Job: close a disc-shaped vent filter from above and give the customer a port for testing it.

Zero is the mid-plane of the membrane, a disc 25 mm across and 0.2 mm thick, already sealed to the lower half.
- The lower half is medical polypropylene, 28 mm outside. Its well narrows from 26.5 mm at the top to 26.2 mm at a ledge, which is moulded at about +0.65 mm and must be melted down to +0.25 mm. Its upper edge is at +1 mm. The two must join for good, airtight and without adhesive.
- A rim will be moulded over the 28 mm edge and covers your upper face in to 25.2 mm. Its mould closes on the face just inside that.
- The test port is a female luer lock to ISO 80369-7: mouth 4.29 mm, 6% taper, at least 7.5 mm deep, lugs 7.78 mm across.

Air passes at 1 mL/s in both directions, with up to 0.1 bar over the membrane. Gamma irradiation follows. Make 20,000 a year.

To weld to the lower half this part must be the same medical polypropylene. Both need a grade stabilised for gamma irradiation, which turns ordinary polypropylene brittle. It is injection moulded, with the luer socket on a straight pin and two slides to free the lugs.

A 26.1 mm spigot goes down into the well and melts the ledge as it sinks. The 28 mm flange lands on the lower half's edge and stops the travel at the right height. Inside the spigot a step traps melt before it can reach the membrane. The face within it presses the membrane's edge from above.

Above the membrane is a 22 mm chamber with twelve radial ribs. They stand 0.15 mm clear, so air reaches the open face, and they back the membrane when the bottle pushes air out.

The hub is 6.3 mm across, which leaves 1 mm of wall at the luer's mouth. The socket is 8.5 mm deep, a millimetre more than required.

CAD program (OpenSCAD, mm):

```openscad
// Filter top.

$fn = 96;

RIM_BORE = 25.2;
HOUSING_D = 28;
HOUSING_H = 1.7;
CHAMBER_D = 22;
CHAMBER_H = 0.7;
STEP_H = 1;
WELD_D = 26.1;
WELD_Z = 0.25;
MEMBRANE_D = 25;
PINCH = 0.16;
RIBS = 12;
RIB_W = 0.7;
RIB_H = 0.45;  // they stand 0.15 clear of the membrane
LUER_TAPER = 0.06;
LUER_MOUTH = 4.29;
HUB_D = 6.3;
HUB_Z = 9.2;
LUG_D = 7.78;
LUG_W = 3;
LUG_H = 1;
eps = 0.01;

// Radial ribs that back the membrane under pressure and leave the middle open.
module filter_ribs() {
    for (i = [0 : RIBS - 1])
        rotate([0, 0, i * 360 / RIBS])
            translate([CHAMBER_D / 4 + 2, 0, CHAMBER_H - RIB_H])
                linear_extrude(RIB_H + eps)  // sunk into the chamber's ceiling
                    square([CHAMBER_D / 2 - 3.5, RIB_W], center = true);
}

// Outline of the housing's flange, from its outer face over the weld and the membrane's seat into the chamber.
function filter_joint(weld) = concat(
    [[HOUSING_D / 2, HOUSING_H], [HOUSING_D / 2, STEP_H]],
    weld,
    [[CHAMBER_D / 2, PINCH / 2], [CHAMBER_D / 2, CHAMBER_H]]
);

throat = LUER_MOUTH - LUER_TAPER * (HUB_Z - CHAMBER_H);
luer = [[throat / 2, CHAMBER_H], [LUER_MOUTH / 2, HUB_Z], [HUB_D / 2, HUB_Z]];
crown = [[HUB_D / 2 + 0.1, HOUSING_H + 0.4], [RIM_BORE / 2 - 1, HOUSING_H]];
// the step inside the spigot traps the melt
weld = [
    [WELD_D / 2, STEP_H],
    [WELD_D / 2, WELD_Z],
    [MEMBRANE_D / 2, WELD_Z],
    [MEMBRANE_D / 2 - 0.2, PINCH / 2]
];

union() {
    rotate_extrude()
        polygon(concat(luer, crown, filter_joint(weld)));

    filter_ribs();

    // Lock lugs
    translate([0, 0, HUB_Z - LUG_H])
        linear_extrude(LUG_H)
            difference() {
                intersection() {
                    circle(d = LUG_D);
                    square([LUG_D, LUG_W], center = true);
                }
                circle(r = HUB_D / 2 - 0.5);
            }
}
```
